Design the holder for a quadcopter's two receiver antennas and its status lamps. It stands on a flat top plate 1.5 mm thick. Datum: a point on that plate, x forward.

- Antennas: 160 mm long, in sleeves 2.6 mm across, 1 g each. Seen from ahead, each leans 48° from upright, one to either side; both lean 13° forward. Their leads arrive from behind.
- Plate hole for M3 at (2, 0), reached from above.
- Lamp board: 20 x 46 mm, centred at x = -19, with M3 holes at y = ±18.5 that continue through the plate. Solder pins stand 2.4 mm out below it.
- The lamps stand at x = -13.5 and must also be seen from ahead, past this part.
- A 10 g landing puts 0.1 N on each antenna.
- Make one a year.

The forces are tiny; the awkward part is two bores that slant in two directions. Filament printing makes them directly, and translucent PETG lets the lamps behind shine through to the front.

Two wings, 9 mm thick and 8 mm wide, rise from a 2 mm foot. Each has a 2.7 mm bore that holds about 16 mm of its antenna. The bore is 0.1 mm wider than the sleeve and open at both ends, so a drop of glue must keep the antenna from sliding. The bores' axes meet 1.5 mm behind the datum, so that with the forward lean they stay inside the wing, with 0.9 mm of wall left at the mouth. Underneath, the wings lean 24° from upright outside and 42° inside, which prints without supports.

Between the wings a 6 mm post takes the M3 screw. At 16 mm high it brings the screw's head above the wings' inner corners, where a driver reaches it.

Behind, the foot is a fork with two bosses, 5 mm high, for the lamp board. It is open under the board, so the solder pins hang free, 2.6 mm above the plate.

The part in CadQuery (millimetres):

```python
"""Antenna mount. Two wings that hold the antennas in a V, and a foot that carries the light board. The origin is under the wings."""

from math import cos, radians, sin, tan
import cadquery as cq

M3_CLEAR = 3.2
TRAY_BOSS_D = 7
LIGHTS, LIGHTS_X, LIGHTS_HOLE_Y = (20, 46), 82, 18.5
VEE_X, VEE_T, VEE_BASE, VEE_BOSS = 101, 8, 2, 5
VEE_SCREW_X, VEE_POST_D, VEE_POST_H = 2, 6, 16  # the screw between the wings
VEE_ANGLE, VEE_LEAN = 48, 13  # from upright: sideways, forward
VEE_APEX, VEE_IN, VEE_OUT = 5, 8, 24  # height of the apex, and the ends of a socket along its antenna
WHIP_D = 2.6
SIDES = (-1, 1)
WHIP_WAYS = [cq.Vector(tan(radians(VEE_LEAN)), side * tan(radians(VEE_ANGLE)), 1).normalized() for side in SIDES]


def whip_root(way):
    """Where an antenna starts, in the mount's coordinates."""
    return cq.Vector(-1.5, 0, VEE_APEX) + way * VEE_IN


board_x = LIGHTS_X - VEE_X
a, half = radians(VEE_ANGLE), VEE_T / 2
edge = lambda s, n: (s * sin(a) + n * cos(a), VEE_APEX + s * cos(a) - n * sin(a))  # along and across a wing
wing = [(edge(VEE_IN, 0)[0], 0), (edge(VEE_OUT, half)[0] - 8, 0), edge(VEE_OUT, half), edge(VEE_OUT, -half),
        edge(VEE_IN, -half), edge(VEE_IN, 1)]
board_screws = [(board_x, side * LIGHTS_HOLE_Y) for side in SIDES]

wings = cq.Workplane("YZ").polyline(wing).close().extrude(half + 0.5, both=True).mirror("XZ", union=True)
foot = (
    cq.Workplane("XY")
    .center((board_x + 1) / 2, 0)
    .rect(VEE_T + 3 - board_x, LIGHTS[1])
    .extrude(VEE_BASE)
    .edges("|Z")
    .fillet(4)
)
opening = (  # open under the light board
    cq.Workplane("XY")
    .center(board_x, 0)
    .rect(LIGHTS[0] + 4, LIGHTS[1] - 20)
    .extrude(VEE_BASE)
    .edges("|Z")
    .fillet(4)
)
bosses = cq.Workplane("XY").pushPoints(board_screws).circle(TRAY_BOSS_D / 2).extrude(VEE_BOSS)
post = cq.Workplane("XY").center(VEE_SCREW_X, 0).circle(VEE_POST_D / 2).extrude(VEE_POST_H)
screws = (
    cq.Workplane("XY")
    .pushPoints(board_screws + [(VEE_SCREW_X, 0)])
    .circle(M3_CLEAR / 2 + 0.1)
    .extrude(VEE_POST_H)
)

mount = foot.cut(opening).union(wings).union(bosses).union(post).cut(screws)
for way in WHIP_WAYS:
    socket = cq.Workplane(cq.Plane(origin=whip_root(way) - way * 2, normal=way))
    mount = mount.cut(socket.circle(WHIP_D / 2 + 0.05).extrude(VEE_OUT))

result = mount
```
